The left wing tip of a drone carries a navigation lamp in a recess in its leading edge. The lamp needs a cover that shows red and continues the wing's surface.

Positions are in the wing's axes: x from the centre line, y aft, z up.
- The recess is an upright cylinder of 78 mm radius about x 3,892, y -168.
- Tip sections, as x: leading edge y, trailing edge y, thickness, camber, rise. 3,790: -169, 233, 60, 16, 0. 3,828: -163, 235, 58, 15, 1. 3,864: -145, 242, 53, 14, 6. 3,898: -114, 252, 45, 12, 15. 3,928: -70, 261, 37, 10, 26.
- The lamp sits on the recess wall, stands 8 mm proud and points 40° outboard of straight ahead.

It meets rain, sun and air at up to 45 m/s, from -25 to +55 °C. 40 a year.

Since the cover has to continue the tip's double curve, I take its outside straight from the tip sections. It is a hollow piece of leading edge, about 100 mm along the span, open at the back towards the lamp. Light leaves ahead and outboard through one unbroken surface.

At 40 a year a mould would not pay, so it is printed in clear red resin, which gives a smoother surface than powder. Sun turns such resin yellow and brittle, so once the print is washed and fully cured, its outside gets two coats of a clear lacquer that blocks ultraviolet, before the cover is fitted. The rear edge is masked, so that the glue grips bare resin and keeps its gap. Rain and grit wear a leading edge, so the lacquer is renewed when it dulls. The wall is about 1 to 2 mm, enough for the small air load on such a curved shell.

The rear edge follows the recess at a radius of 77.88 mm. That leaves 0.12 mm for glue, without any tabs or screws in the light's path. The cylinder places the cover fore and aft and along the span, but lets it slide up and down and turn, so tape holds it flush with the tip until the glue has set.

CAD program (CadQuery, mm):

```python
"""Light lens left."""

import math
import cadquery as cq

SKIN = 1.2
BOND = 0.12  # glue line
EDGE = 2.6  # thickness of trailing edges
TIP_X = 3790
WINGLET_ROWS = (  # and the rise over the chord plane
    (TIP_X, -169, 233, 60, 16, 0), (3828, -163, 235, 58, 15, 1), (3864, -145, 242, 53, 14, 6), (3898, -114, 252, 45, 12, 15),
    (3928, -70, 261, 37, 10, 26), (3953, -16, 268, 29, 8, 38), (3972, 45, 272, 22, 6, 49), (3986, 112, 275, 15, 4, 58),
    (3994, 182, 276, 9, 2, 65), (4000, 252, 277, 3, 0, 70))
LIGHT_AT, LIGHT_R = (3892, -168), 78


def foil_point(row, u, inset=0.0):
    """u runs from -1 at the lower trailing edge through 0 at the nose to 1 at the upper one."""
    nose, tail, thick, camber = row

    def outline(v):
        s = v * v
        half = 5 * thick * (0.2969 * abs(v) - 0.126 * s - 0.3516 * s ** 2 + 0.2843 * s ** 3 - 0.1036 * s ** 4) + s * EDGE / 2
        line = camber * (1 - ((s - 0.3) / (0.3 if s < 0.3 else 0.7)) ** 2)
        return nose + s * (tail - nose), line + math.copysign(half, v)

    (y, z), (y0, z0), (y1, z1) = outline(u), outline(u - 1e-4), outline(u + 1e-4)
    step = math.hypot(y1 - y0, z1 - z0)
    return y + inset * (z1 - z0) / step, z - inset * (y1 - y0) / step


def foil_end(row, inset):
    """The room inside stops short of the trailing edge, which leaves a land to bond."""
    return math.sqrt(1 - 5 * inset / (row[1] - row[0]))


def foil_wire(row, inset, x, rise, count=14):
    points = []
    for k in range(-count, count + 1):
        y, z = foil_point(row, foil_end(row, inset) * k / count, inset)
        points.append(cq.Vector(x, y, z + rise))
    return cq.Wire.assembleEdges([
        cq.Edge.makeSpline(points, parameters=list(range(len(points)))),
        cq.Edge.makeLine(points[-1], points[0]),
    ])


def winglet_body(hollow=False):
    rows = WINGLET_ROWS[:7] if hollow else WINGLET_ROWS
    return cq.Workplane(obj=cq.Solid.makeLoft([
        foil_wire(row[1:5], hollow * SKIN * (1 + k / 9), row[0] - hollow * k / 2, row[5] - hollow * k * k / 20)
        for k, row in enumerate(rows)
    ]))


def light_recess(grow):
    return cq.Workplane("XY", origin=(*LIGHT_AT, -60)).circle(LIGHT_R + grow).extrude(180)


def make_light_lens_left():
    """Its outside is lacquered against ultraviolet, its glued rear edge is not."""
    return light_recess(-BOND).intersect(winglet_body()).cut(winglet_body(True))


result = make_light_lens_left()
```
